Four million a year of a contact that joins one wire of a network cord to a spring in the jack. It is pressed straight into a plastic plug and must stay there by itself.

Heights in mm count from the edge that the spring touches, lengths from the plug's front. The slot for the spring is 0.56 wide and 3.3 long, with its floor at 0.35. From the floor a seat 0.35 wide and 1.1 long, centred at 1.55, leads to the wire. The wire runs lengthwise with its axis at 2.45; it is 0.6 thick over its insulation, with seven copper strands about 0.38 across together. It arrives unstripped. Neighbouring contacts, 1.02 away, have their seats centred at 2.65, and crosstalk between them should be low.

The spring presses with about 1 N and slides on and off 2,500 times. Current is 0.48 A, at up to 60 °C.

Everything here lies in one plane, so the contact is a flat blade stamped from 0.35 mm phosphor bronze in a progressive die. The alloy is hard enough to pierce insulation and conducts well enough over a path of less than 3 mm.

The head is 2.8 mm long and 0.35 mm high. It stops on the slot's floor, which sets the contact edge's height, and its corners have a 0.3 mm radius for the spring to slide onto. Nickel and then gold protect that edge from wear.

The shank is 1.0 mm wide and sits off the head's centre, over its seat, so it hardly faces its neighbours. A 0.15 mm barb on each edge bites 0.1 mm into the seat's ends and holds the blade.

Two points, 0.6 mm apart, go through the insulation and between the strands. They end at about 2.67 mm, 0.2 mm past the wire's axis and still inside the wire. Their faces are coined at 15°, down to about 0.2 mm thick at the tips, to part the strands without cutting them.

CAD program (OpenSCAD, mm):

```openscad
// Short contact. x counts from the head's middle, 1.85 behind the plug's front; y is the height from the contact edge.

$fn = 96;
eps = 0.01;

REAR_H = 7.92;
CONTACT_H = 6.02;
AXIS_Z = 4.3;
STAGGER = 0.55;
WIRE_Z = 0.6; // the wires, and the cavity round them, lie so far above the cable's axis
ROOF = REAR_H - AXIS_Z;

// low heads, so that the ribs between them are low and fill
BLADE_T = 0.35;
BLADE_Y = 1.85;
HEAD_L = 2.8;
HEAD_H = 0.35;
HEAD_R = 0.3;

SHANK_Y = 2.1;
SHANK_L = 1;
SHANK_SHIFT = 0.55;
POINT_H = 0.6;
POINT_GAP = 0.6;
POINT_R = 0.05;
PIERCE = 0.3;
BARB_Y = 0.95;
BARB = 0.15;
BARB_H = 0.6;

// both faces of the points are coined to a bevel, to slip between the strands
BEVEL = 15;
POINT_T = 0.15;
EDGE_Z = ROOF - CONTACT_H;

function shank_y(row) = SHANK_Y + sign(row) * SHANK_SHIFT;

// x, y and radius round a blade: head with its contact edge on y = 0, barbed shank, and two points that pierce the wire.
function blade_corners(row) =
    let (
        tip = WIRE_Z + row + PIERCE - EDGE_Z,
        shift = shank_y(row) - BLADE_Y,
        fork = tip - POINT_H,
        flank = SHANK_L / 2,
        head = [[HEAD_L / 2, 0, HEAD_R], [HEAD_L / 2, HEAD_H, 0]],
        shank = [
            [flank, HEAD_H, POINT_R],
            [flank, BARB_Y, 0],
            [flank + BARB, BARB_Y + BARB, 0],
            [flank, BARB_Y + BARB_H, 0],
            [flank, fork, 0],
            [POINT_GAP / 2, tip, POINT_R]
        ],
        rear = concat(head, [for (p = shank) [shift + p[0], p[1], p[2]]]),
        front = concat(
            [for (p = head) [-p[0], p[1], p[2]]],
            [for (p = shank) [shift - p[0], p[1], p[2]]]
        )
    )
    concat(
        rear,
        [[shift, fork, BLADE_T / 3]],
        [for (i = [len(front) - 1 : -1 : 0]) front[i]]
    );

function xy(p) = [p[0], p[1]];

// Points of the arc that rounds corner b, between its neighbours a and c.
function corner_arc(a, b, c, r) =
    let (
        u = (a - b) / norm(a - b),
        v = (c - b) / norm(c - b),
        half = acos(u * v) / 2,
        centre = b + (u + v) / norm(u + v) * r / sin(half),
        first = b + u * r / tan(half) - centre,
        start = atan2(first[1], first[0]),
        turn = sign(cross(v, u)) * (180 - 2 * half),
        steps = ceil($fn * abs(turn) / 360)
    )
    [for (i = [0 : steps]) centre + r * [cos(start + turn * i / steps), sin(start + turn * i / steps)]];

function rounded(corners) =
    let (n = len(corners))
    [
        for (i = [0 : n - 1])
            let (b = corners[i])
            each b[2] > 0
                ? corner_arc(xy(corners[(i + n - 1) % n]), xy(b), xy(corners[(i + 1) % n]), b[2])
                : [xy(b)]
    ];

row = -STAGGER;

corners = blade_corners(row);
tip = max([for (p = corners) p[1]]);
run = (BLADE_T - POINT_T) / 2 / tan(BEVEL);

module blade() {
    translate([0, 0, -eps])
        linear_extrude(height = BLADE_T + 2 * eps)
            polygon(rounded(corners));
}

module coined() {
    rotate([90, 0, 90])
        linear_extrude(height = 2 * HEAD_L, center = true)
            polygon([
                [-eps, 0],
                [tip - run, 0],
                [tip, (BLADE_T - POINT_T) / 2],
                [tip, (BLADE_T + POINT_T) / 2],
                [tip - run, BLADE_T],
                [-eps, BLADE_T]
            ]);
}

intersection() {
    blade();
    coined();
}
```
